Floor, front and rear wall of the box that hangs under a sprayer's deck with batteries and electrics. Datum: middle of the floor's underside; x across, z up, in mm.
- Two flat side walls, 530 long and at least 278 high, close it with 408 between them. One has a door opening, 486 long and 194 high, from the floor's top up, and reaches 18 below the floor; a door is screwed over the opening. A rim is welded round the top and carries everything.
- Contents: about 100 kg, three times that over bumps. The batteries stand on the floor in 2 mm steel trays with edges turned up 25 high. Two trays, 401 × 189 and about 35 kg each when full, lie across the box and end within 6 of both side walls; a shorter one weighs about 8 kg.
- Air openings of 72, each with four tapping screws at ±48, ±28. Front and rear at x -41 and 74, z 235; rear also at (-126, 140) and (114, 55).
- Front: 24 socket hole at (146, 61), screws ±20; M6 earth bolt at (188, 19).
- Rear: 44 isolator at (164, 229), screws ±24, ±24.
- Rain outside, and water that gets in must get out.
- 200 a year.

One sheet makes all three faces. Folded up at front and rear, it has no seam along the two lower edges where water would sit, and these three faces need no welding to each other.

The load is small for the walls. 100 kg at 3 g is 2.9 kN, and even through the row of air openings the two walls keep about 970 mm² of section, so the stress is about 3 MPa. The floor relies on the trays. Spread evenly over its 408 × 526 mm, the load would be 0.0137 MPa and bend a 2 mm plate to about 0.41 × 0.0137 × 408² / 2² = 234 MPa, which is the yield of S235 (235 MPa). But the two long trays are over a hundred times as stiff as the floor under them. Each sets its 1.0 kN down at its two ends, where its rounded edges touch the floor at most 10 mm from a side wall, and there it bends the floor to only about 40 MPa. The weak spot is the side wall with the door. Under the opening only a strip 20 mm high and 2 mm thick bears the trays' ends, 1.1 kN in all. With 50 mm of the floor it has a section modulus of about 220 mm³, and between firm corners it is bent to about 1100 × 486 / 12 / 220 = 203 MPa, not far below yield. If the corners gave, it would be up to 1100 × 486 / 8 / 220 = 304 MPa, but the door's lower screws, with 0.7 mm of play at most, catch the strip before that. So the machine must not drive with the door off. Heavy contents must not stand on the bare floor. With the trays, welding and denting decide the thickness: 2 mm S235, bent with a 2 mm inside radius.

The sheet is 408 mm wide, so that the side walls lap its cut edges and can be welded from outside. All openings are laser cut before folding. Screw holes are 3.8 mm pilots for tapping screws, which saves nuts inside a crowded box. An 8 mm hole in the floor drains it.

The model, in CadQuery:

```python
"""Battery box. Floor, front and rear wall; its origin is the middle of the floor's underside. The other two walls and the rim are welded on all round."""

import cadquery as cq

CLEAR = {3: 3.4, 5: 5.5, 6: 6.6, 8: 9, 10: 11, 12: 13.5}  # clearance holes
PILOT = 3.8
RAIL = (30, 50, 2.5, 4)
DECK_TOP = 880
DECK_LOW = DECK_TOP - RAIL[1]
BOX_X0, BOX_X1, BOX_HALF, BOX_FOOT, BOX_T, BOX_LIP = 370, 782, 265, 545, 2, 299
RIM_T = 3
GASKET_GAP = 2
LID_Z = DECK_LOW - BOX_T
RIM_Z = LID_Z - GASKET_GAP - RIM_T
BOX_X, BOX_W, BOX_H = (BOX_X0 + BOX_X1) / 2, BOX_X1 - BOX_X0, RIM_Z - BOX_FOOT
VENT_D = 72
VENT_SCREWS = [(x, z) for x in (-48, 48) for z in (-28, 28)]
FANS = [(535, 780), (650, 780)]  # on the rear wall; their air leaves through the front wall, and past the batteries
VENTS = {-1: FANS, 1: [(450, 685), (690, 600)]}
SWITCH_Y = 200
SOCKET_X, SOCKET_Z, SOCKET_SCREWS, EARTH_AT = 722, 606, 20, (764, 564)
ISOLATOR_AT, ISOLATOR_D, ISOLATOR_SCREWS = (740, 774), 44, [(x, z) for x in (-24, 24) for z in (-24, 24)]  # on the rear wall


def holes(d, points, side):
    """Cutters for holes through the wall on this side of y = 0; points are x, z."""
    return cq.Workplane("XZ").pushPoints(points).circle(d / 2).extrude(-side * BOX_LIP)


def block(width, z, r):
    """A block as long as the sheet, standing at height z, with its two lower long edges rounded."""
    return (
        cq.Workplane("XY", origin=(0, 0, z))
        .box(BOX_IN, width, BOX_H, centered=(True, True, False))
        .edges("|X and <Z")
        .fillet(r)
    )


BOX_IN = BOX_W - 2 * BOX_T


def vent_screws(spots):
    return [(x + u, z + v) for x, z in spots for u, v in VENT_SCREWS]


def spot(x, z):
    return (x - BOX_X, z - BOX_FOOT)


box = (
    block(2 * BOX_HALF, 0, 2 * BOX_T)
    .cut(block(2 * (BOX_HALF - BOX_T), BOX_T, BOX_T))
    .cut(cq.Workplane("XY").center(100, SWITCH_Y).circle(8 / 2).extrude(BOX_H))  # drain
    .cut(holes(24, [spot(SOCKET_X, SOCKET_Z)], -1))
    .cut(holes(PILOT, [spot(SOCKET_X + s, SOCKET_Z) for s in (-SOCKET_SCREWS, SOCKET_SCREWS)], -1))
    .cut(holes(CLEAR[6], [spot(*EARTH_AT)], -1))
    .cut(holes(ISOLATOR_D + 1, [spot(*ISOLATOR_AT)], 1))
    .cut(holes(PILOT, [spot(ISOLATOR_AT[0] + x, ISOLATOR_AT[1] + z) for x, z in ISOLATOR_SCREWS], 1))
)
for s, spots in ((-1, VENTS[-1]), (1, VENTS[1] + FANS)):
    box = box.cut(holes(VENT_D, [spot(*p) for p in spots], s))
    box = box.cut(holes(PILOT, [spot(*p) for p in vent_screws(spots)], s))

result = box
```
